Behind the bumper of a cleaning robot, a short piece of skirt closes the left side and backs a protruding sensor pod. Datum: floor under the body's centre, x left, y rearward, z up.
- Outer surface: |x/198|⁷ + |y/267|⁷ = 1, from z 42 to 117. The bumper ends at y −192 and moves back 4 mm; a door begins at y −124.
- The pod's back is 48 × 90 mm with 8 mm corners, centred at y −153, z 107, in the plane x 198.5. A sensor of 30 × 18 mm is stuck on at z 132.
- A steel bracket stands inside, with its outer face at x 176. Two 3.9 mm screws run from it into the pod at y −153, z 74 and 100.
- A cable passes at y −141, z 87 through a 12 mm hole in the bracket.
- Walls and trolleys knock the pod inward. Floors are wet. 3,000 a year.

The curved skin, flat pad and standoffs make one PC-ABS moulding, tough enough for knocks and pulled sideways from its tool.

The skirt runs from y −187 to −124.8. That leaves 1 mm at the bumper's full travel and 0.8 mm at the door. Its wall is 2.3 mm. The pad has the outline of the pod's back and rises above the skirt to z 152, so pod and sensor both sit on one flat face.

A knock must not bend the skin, so two bosses reach in to the bracket at x 176 and pass the force straight to steel. Each starts at 8.5 mm diameter and has a 4.5 mm hole for its screw. A thin rib, 30 mm long and 1.6 mm thick at its free edge, crosses each boss and spreads the blow over the pad. The cable has a 12.5 mm hole in the pad. Bosses, ribs and holes all taper along the pull.

The part in FreeCAD (millimetres):

```python
"""Left pod panel."""

import math

import FreeCAD as App
import Part
from FreeCAD import Vector

SIDES = (1, -1)  # left, right
WALL, SEAM = 3, 0.8  # moulded shells
BOSS_D = 8.5
CLEAR = {3: 3.4, 4: 4.5, 5: 5.5, 6: 6.6, 8: 9}  # ISO 273 medium
FAR = 700  # beyond the whole robot
BASE = ((42, 198, 267, 270, 7), (117, 198, 267, 270, 7))
DRAFT = 0.7
BASE_Z = BASE[0][0]
BUMPER_END = -192
BUMPER_TRAVEL = 4
POD_Y = -153
POD_W = 48
POD_Z = (62, 152)
POD_BACK = 198.5
POD_SCREWS = (74, 100)
POD_WIRE = (-141, 87)
DOOR_Y = (-124, 35)
EAR_X = 176
X = Vector(1, 0, 0)
Z = Vector(0, 0, 1)


def tan(degrees):
    return math.tan(math.radians(degrees))


def polar(radius, degrees):
    return radius * math.cos(math.radians(degrees)), radius * math.sin(math.radians(degrees))


def panel(x, y, z, width, height, radius=0):
    """A rectangle about (y, z) with round corners."""
    corners = ((-1, -1), (1, -1), (1, 1), (-1, 1))
    middles = [(y + a * (width / 2 - radius), z + b * (height / 2 - radius)) for a, b in corners]
    if not radius:
        points = [Vector(x, v, w) for v, w in middles]
        return Part.makePolygon(points + points[:1])
    arcs = []
    for k, (v, w) in enumerate(middles):
        turns = [polar(radius, 180 + 90 * k + step) for step in (0, 45, 90)]
        arcs.append([Vector(x, v + dv, w + dw) for dv, dw in turns])
    edges = []
    for arc, following in zip(arcs, arcs[1:] + arcs[:1]):
        edges.append(Part.Arc(*arc).toShape())
        edges.append(Part.LineSegment(arc[2], following[0]).toShape())
    return Part.Wire(edges)


def taper(wires):
    return Part.makeLoft(wires, True, True)


def post(point, length, d, draft):
    """A round boss from a point along x; it widens on its way."""
    return Part.makeCone(d / 2, d / 2 + length * tan(draft), length, point, X)


def girth(angle, inset=0):
    """A point of the skin, by its angle round the body from +x, moved in by a wall of that thickness."""
    if inset:
        along = girth(angle + 0.1) - girth(angle - 0.1)
        out = along.cross(Z).normalize()
        return girth(angle) - out * inset
    half, forward, back, n = BASE[0][1:]
    u, v = polar(1, angle)
    size = (abs(u) ** n + abs(v) ** n) ** (1 / n)
    return Vector(u / size * half, v / size * (back if v > 0 else forward), 0)


def section(z, inset=0, steps=24):
    """The skin's outline at a height: a rear and a front curve."""
    edges = []
    for way in SIDES:
        points = [girth(90 - 90 * way + 180 * k / steps, inset) + Z * z for k in range(steps + 1)]
        pace = abs(points[1].y)
        curve = Part.BSplineCurve()
        curve.interpolate(
            Points=points,
            Parameters=[float(k) for k in range(steps + 1)],
            InitialTangent=Vector(0, way * pace, 0),
            FinalTangent=Vector(0, -way * pace, 0),
        )
        edges.append(curve.toShape())
    return Part.Face(Part.Wire(edges))


def pod_outline(x, inset=0):
    return panel(x, POD_Y, sum(POD_Z) / 2, POD_W - 2 * inset, POD_Z[1] - POD_Z[0] - 2 * inset, 8 - inset)


def make_left_pod_panel():
    """The short skirt behind the bumper; its pad is the pod's back."""
    seats = [Vector(EAR_X, POD_Y, z) for z in POD_SCREWS]
    skirt = section(BASE_Z).extrude(Z * (BASE[1][0] - BASE_Z))
    y0, y1 = BUMPER_END + BUMPER_TRAVEL + 1, DOOR_Y[0] - SEAM
    skirt = skirt.common(Part.makeBox(FAR, y1 - y0, FAR, Vector(0, y0, 0)))
    skirt = skirt.fuse(taper([pod_outline(POD_BACK), pod_outline(POD_BACK - 2 * WALL, -0.1)]))
    skirt = skirt.cut(section(BASE_Z - 1, 2.3).extrude(Z * POD_Z[1]))
    bosses = [post(p, POD_BACK - 1 - EAR_X, BOSS_D, 1) for p in seats]
    ribs = [taper([panel(EAR_X, POD_Y, z, 30, 1.6), panel(POD_BACK - 2, POD_Y, z, 31, 2.2)])
            for z in POD_SCREWS]  # takes a knock on the pod
    skirt = skirt.multiFuse(bosses + ribs).removeSplitter()
    for p in seats:
        skirt = skirt.cut(post(p, 30, CLEAR[4], DRAFT))
    skirt = skirt.cut(post(Vector(EAR_X, *POD_WIRE), 30, 12, DRAFT))
    return skirt.removeSplitter()


result = make_left_pod_panel()
Part.show(result)
```
